- Job: take a small motor's torque to the first wheel of a servo's gear train, at between 5.0 and 5.2:1.
- Motor: knurled 1.0 mm shaft, 25,000 rpm unloaded, 1.85 mN·m at stall. Heights are from its front face: the nose ends at 0.6 mm, the shaft at 2.1 mm.
- Wheel: 46 teeth, module 0.2, 20° pressure angle, profile shift -0.96, centres 5.4 mm. Its teeth lie from 1.15 to 1.65 mm and may float up by 0.2 mm.
- The pinion goes in with the motor, through a 3.8 mm hole.
- Greased, dry, with frequent reversals.
- Our hobber cuts nothing finer than module 0.3. We need 50,000 a year.

Nine teeth give 46 / 9 = 5.1:1; eight or ten would miss the range. Module 0.2 is too fine for the hobber, so the pinion is metal injection moulded in steel, bore included.

So few teeth would be undercut at the root, so the profile is shifted out by 0.5 of a module. The tips come to 2.36 mm, which passes the 3.8 mm hole easily.

The bore is 0.97 mm for the 1.0 mm knurled shaft. Only 0.29 mm of rim is left between bore and tooth roots, so the steel stays soft: the knurl bites in, where a hardened rim could split. The tooth load is small, 1.85 mN·m / 0.9 mm = 2 N.

The wheel is only 0.5 mm wide, but the pinion is 1.3 mm long. It fills the shaft from 0.8 mm to its end, for grip, and covers the wheel's float. Both mouths of the bore are chamfered.

The part in CadQuery (millimetres):

```python
"""Motor pinion. Its end toward the motor is z = 0, 0.8 mm above the motor's front face."""

import math
import cadquery as cq

BREAK = 0.1
PRESSURE_ANGLE, BACKLASH, ROOT_FILLET, TOOTH_CHAMFER = 20, 0.015, 0.25, 0.15  # the fillet is in modules
MOTOR_PINION = (0.2, 9, 0.5, 2.36, 1.54, 1.3)  # module, teeth, shift, tip_d, root_d, face
MOTOR_PINION_BORE = 0.97


def toothed_outline(module, teeth, shift, tip_d, root_d):
    """Involute teeth with rounded roots, the first on +X."""
    angle = math.radians(PRESSURE_ANGLE)
    base_r, root_r, tip_r = module * teeth / 2 * math.cos(angle), root_d / 2, tip_d / 2
    fillet_r, step = ROOT_FILLET * module, 2 * math.pi / teeth
    foot_r = root_r + fillet_r
    middle_r = (base_r + tip_r) / 2

    def polar(r, a):
        return (r * math.cos(a), r * math.sin(a))

    def flank(r, side, k, aside=0.0):
        roll = math.acos(min(base_r / r, 1))
        half = (math.pi / 2 + 2 * shift * math.tan(angle) - BACKLASH / module) / teeth
        half += (math.tan(angle) - angle) - (math.tan(roll) - roll) + aside / r
        return polar(r, k * step + side * half)

    outline = cq.Workplane("XY").moveTo(*flank(root_r, -1, 0, fillet_r))
    for k in range(teeth):
        outline = (
            outline.radiusArc(flank(foot_r, -1, k), 1.1 * fillet_r)
            .lineTo(*flank(base_r, -1, k))
            .threePointArc(flank(middle_r, -1, k), flank(tip_r, -1, k))
            .threePointArc(polar(tip_r, k * step), flank(tip_r, 1, k))
            .threePointArc(flank(middle_r, 1, k), flank(base_r, 1, k))
            .lineTo(*flank(foot_r, 1, k))
            .radiusArc(flank(root_r, 1, k, fillet_r), 1.1 * fillet_r)
            .threePointArc(polar(root_r, (k + 0.5) * step), flank(root_r, -1, k + 1, fillet_r))
        )
    return outline.close()


def revolved(points):
    """A round piece from half its section, as (radius, z)."""
    return cq.Workplane("XZ").polyline(points).close().revolve(360, (0, 0, 0), (0, 1, 0))


module, teeth, shift, tip_d, root_d, top = MOTOR_PINION
tip, r = tip_d / 2, MOTOR_PINION_BORE / 2

result = (
    toothed_outline(module, teeth, shift, tip_d, root_d)
    .extrude(top)
    .cut(revolved([(tip - TOOTH_CHAMFER, top), (tip + BREAK, top), (tip + BREAK, top - TOOTH_CHAMFER - BREAK)]))
    .cut(revolved([(0, 0), (r + BREAK, 0), (r, BREAK), (r, top - BREAK), (r + BREAK, top), (0, top)]))
)
```
